- Job: lead air from a soft tube into the root of a finger's bellows, and anchor that end of the bellows.
- Datum: the bellows' axis, y = 0 in line with the studs of its holder, 3.75 mm behind the holder's front face, +y toward the fingertip.
- Bellows: soft polyethylene neck, 10.8 mm bore, 0.35 mm wall, mouth at y = -1.5 on the axis, but cut 7° aslant: at y = -2.2 on the side away from the hand, at y = -0.8 on the side toward it. The joint must be airtight and permanent.
- Holder: a wall from y = -1.8 to 3.75 with an 11.6 mm eye, which widens to 11.8 mm at the rear and has a 10 mm mouth at one side. Behind it is a room 14.6 mm across, open to the rear.
- Tube: 4 mm bore, 7 mm outside, arriving from -y.
- Loads: up to 1 bar inside; 11 N of pull toward the fingertip under suction.
- Quantity: 150,000 a year.

The neck is polyethylene, so I mould the nipple in HDPE, which welds to it and is stiff enough to hold a tube. A 10.8 mm spigot fills the neck's bore up to y = 2.5, and a chamfer leads it in. That gives 3.3 to 4.7 mm of full lap round the slanted mouth, 4 mm on average, or 136 mm² of weld; 11 N loads it with only 0.08 MPa. The stiff spigot also keeps the neck round, so it cannot squeeze back out of the eye.

The pull goes into a 13.4 mm flange, which overlaps the eye's rear rim by 0.8 mm. Its face lies at y = -2.3, so 0.5 mm remains between it and the holder's wall for the weld's bead. The neck's long side ends 0.1 mm short of that face.

The tail is 7.5 mm long with a 4.7 mm barb for the 4 mm tube. Its bore widens from 2.4 mm at the tip to 2.6 mm at the root and opens to 8 mm in the spigot, which leaves a 1.4 mm wall there instead of a thick plug that would sink as it cools.

The model, in CadQuery:

```python
"""Inlet nipple. The rigid tail for a finger's tube. It is welded into the bellows' first neck, which it locks in the holder's eye, and its flange hooks behind the holder's wall."""

import cadquery as cq

NECK_R = 5.75
BELLOWS_WALL = 0.35
SPIGOT_END = 3
SPIGOT_SHOULDER = -2.3
STUB_ROOT, NIPPLE_WALL, NIPPLE_FLANGE = 3.8, 1.4, 6.7
BRANCH_D = 7
BARB_D, BARB_STEM, BARB_BORE, BARB_LENGTH = 4.7, 4.3, 2.6, 7.5


def spun(points):
    """The solid of revolution of an outline in the XY plane."""
    return cq.Workplane("XY").polyline(points).close().revolve(360, (0, 0, 0), (0, 1, 0))


def barb(start):
    """A hose tail down Y for tube of 4 bore, with its root at start."""
    tip = start - BARB_LENGTH
    return spun([(0, start + 1), (BARB_D / 2 + 0.06, start + 1), (BARB_STEM / 2, tip + 3), (BARB_D / 2, tip + 2.8), (BARB_STEM / 2 - 0.1, tip), (0, tip)])


BORE_R = NECK_R - BELLOWS_WALL


def nipple_bore():
    """Wide in the spigot, which keeps the wall even."""
    tip, r = -STUB_ROOT - BARB_LENGTH, BORE_R - NIPPLE_WALL
    return spun([(0, tip), (BARB_BORE / 2 - 0.1, tip), (BARB_BORE / 2, SPIGOT_SHOULDER - 0.3), (r - 0.1, SPIGOT_SHOULDER + 0.3), (r, SPIGOT_END), (0, SPIGOT_END)])


body = spun([(0, -STUB_ROOT), (BRANCH_D / 2, -STUB_ROOT), (NIPPLE_FLANGE, 0.1 - STUB_ROOT), (NIPPLE_FLANGE, SPIGOT_SHOULDER), (BORE_R, SPIGOT_SHOULDER), (BORE_R, SPIGOT_END - 0.5), (BORE_R - 0.4, SPIGOT_END), (0, SPIGOT_END)])

result = body.union(barb(-STUB_ROOT)).cut(nipple_bore())
```
